Inside a fixed tube with an 11 mm bore, this part rocks to shear strap 12.7 mm wide and 1 mm thick. The tube is 72 mm long. From its open end a slot runs 25 mm deep, between the level of the axis and 1.5 mm above it; the slot's lower lip on the nose side is the fixed edge. At rest the strap must slide freely through the slot. A 6 mm arm passes across the part 61.5 mm from the open end, 5 degrees below the slot's plane at rest, and turns it 21 degrees with 12 N m. An M4 screw, reached from the far end, locks the arm. The part is a wear item that users replace, after many thousands of cuts in a dusty place. The tools need 3,000 a year.

A round rod guides itself in the bore, so the blade is a 10.95 mm rod, 71 mm long, with one end milled to a segment. The flat lies 1.5 mm above the axis, level with the slot's upper side, and leaves the slot fully open at rest. It meets the rod's surface at 74 degrees, a strong edge for plastic.

The edge reaches the lower lip after about 16 degrees. At 21 degrees it stands 0.5 mm past, so the strap is cut through.

The steel is 16MnCr5, case-hardened to 60 HRC, with rod and flat ground afterwards. Every cut loads the place where the segment joins the full rod. The flat runs out there in a 3 mm radius, behind the slot's end, where it can't catch the strap. I estimate 745 MPa, to be tested.

A 6 mm cross hole takes the arm, and an axial M4 hole its screw. With both out, the blade slides free.

The part in FreeCAD (millimetres):

```python
"""Blade. The ground flat meets the ground rod in a wedge of 74 degrees, which is the cutting edge.

Drawn at rest, along z: the tube's open end is at z = 49, and the values named _Y count the other way.
+y is up; the nose side is at -x, and the arm sticks out toward +x.
"""

import FreeCAD as App
import Part
from FreeCAD import Vector
from math import cos, radians, sin


def polar(r, angle):
    return r * cos(radians(angle)), r * sin(radians(angle))


PLAY = 0.05
BLADE_D = 11
HOUSING_Y = (-49, 23)
CUT_SLOT = 1.5
CUT_DEPTH = 25
BLADE_Y, BLADE_FILLET = (-48.5, 22.5), 3  # the flat runs out in this radius, behind the slot's end
BLADE_FLAT = CUT_DEPTH + HOUSING_Y[0] - BLADE_Y[0]
ARM_D, ARM_Y, ARM_REST = 6, 12.5, -5  # blade lever

near, far = (-y for y in BLADE_Y)

# ground rod, chamfered at both ends
blade = Part.makeCylinder((BLADE_D - PLAY) / 2, near - far, Vector(0, 0, far))
blade = blade.makeChamfer(0.5, [e for e in blade.Edges if isinstance(e.Curve, Part.Circle)])

# ground flat
flat = Part.makeBox(
    2 * BLADE_D,
    BLADE_D,
    2 * (BLADE_FLAT + BLADE_FILLET),
    Vector(-BLADE_D, CUT_SLOT - BLADE_D, near - BLADE_FLAT - BLADE_FILLET),
)
flat = flat.makeFillet(
    BLADE_FILLET,
    [e for e in flat.Edges if abs(e.tangentAt(e.FirstParameter).x) > 0.99],
)

# cross hole for the blade lever
arm_hole = Part.makeCylinder(
    ARM_D / 2,
    2 * BLADE_D,
    Vector(*polar(-BLADE_D, ARM_REST), -ARM_Y),
    Vector(*polar(1, ARM_REST), 0),
)

# axial hole from the far end into the cross hole
end_hole = Part.makeCylinder(4 / 2, -ARM_Y - far, Vector(0, 0, far))

result = blade.cut(flat).cut(arm_hole).cut(end_hole)
Part.show(result)
```
